At the rear of a servo motor an encoder stands out of the end shield and needs a lid against water jets and knocks. Measure from the shield's flat rear face and the shaft axis.

- The encoder is 36 mm across and stands 19 mm out of the face.
- It sits in a round well, 71 mm across at the face; round the well the face is flat out to ±42 mm both ways.
- Its lead loops round it, out to 33 mm from the axis and 17 mm from the face.
- Four M4 threads in the shield at ±35, ±35 mm, for cap screws with 7 mm heads.
- A flat rubber gasket, 1 mm thick, seals the joint; it should be squeezed by about a fifth and no more.
- IP65, indoors, air to 40 °C.
- 2,500 a year.

A thin closed shell at 2,500 a year suits pressure die casting in A380, with only the joint face milled. The wall is 2.5 mm, and inside and outside have 1.5 degrees of draft.

The shell is 24 mm high and 21.5 deep inside, which leaves 2.5 mm over the encoder. Its plan is a square of about 77 mm with the corners cut off. The cut corners leave about 2 mm between the shell and the screw heads, and the inside still clears the looped lead.

A foot 82 mm square and 4 mm thick takes the screws. Their holes are cast with draft, 4.4 to 4.8 mm wide, so nothing is drilled.

The gasket lies in a recess 0.8 mm deep. The metal round it meets the shield, so tightening the screws squeezes the 1 mm rubber by 0.2 and then stops.

The part in build123d (millimetres):

```python
"""Encoder cover. Die casting; z = 0 is its milled joint face, which seats on the shield round the gasket's recess."""

import math
from build123d import *

SHIELD_END = 244
COVER, COVER_FLAT, COVER_END, COVER_WALL = 76, 46, 268, 2.5
COVER_FOOT, COVER_FOOT_T, COVER_SCREW = 82, 4, 35
COVER_SPOTS = [(y * COVER_SCREW, z * COVER_SCREW) for y in (1, -1) for z in (1, -1)]
GASKET_GAP = 0.8
GASKET_OUT = 1.2


def slope(degrees):
    return math.tan(math.radians(degrees))


def level(z):
    return Plane.XY.offset(z)


def all_corners(corner):
    """A whole outline from its quarter between the sketch's +X and +Y."""
    half = corner + [(-y, z) for y, z in reversed(corner)]
    return half + [(-y, -z) for y, z in half]


def cover_outline(inset=0.0):
    half, flat = COVER / 2 - inset, COVER_FLAT / 2 - inset * slope(22.5)
    with BuildSketch() as outline:
        Polygon(*all_corners([(half, flat), (flat, half)]), align=None)
        fillet(outline.vertices(), 8 - inset)
    return outline.sketch


stock = 0.0

height = COVER_END - SHIELD_END
with BuildPart() as cover:
    with BuildSketch(level(-stock)):
        RectangleRounded(COVER_FOOT, COVER_FOOT, 6)
    extrude(amount=COVER_FOOT_T + stock, taper=2)
    extrude(cover_outline(-0.6), amount=height, taper=1.5)
    fillet(cover.edges().group_by(Axis.Z)[-1], 3.5)
    fillet(cover.faces().filter_by(Plane.XY).sort_by(Axis.Z)[1].inner_wires()[0].edges(), 1)
    with BuildPart(mode=Mode.PRIVATE) as hollow:
        with BuildSketch(level(-1)):
            add(cover_outline(COVER_WALL - 0.6))
        extrude(amount=height + 1 - COVER_WALL, taper=1.5)
        fillet(hollow.edges().group_by(Axis.Z)[-1], 1.5)
    add(hollow.part, mode=Mode.SUBTRACT)
    with BuildSketch(level(GASKET_GAP)):
        add(cover_outline(-GASKET_OUT - 0.4))
    extrude(amount=-2, mode=Mode.SUBTRACT)
    with Locations(*[(y, z, 2) for y, z in COVER_SPOTS]):
        Cone(2.15, 2.45, 6, mode=Mode.SUBTRACT)

result = cover.part
```
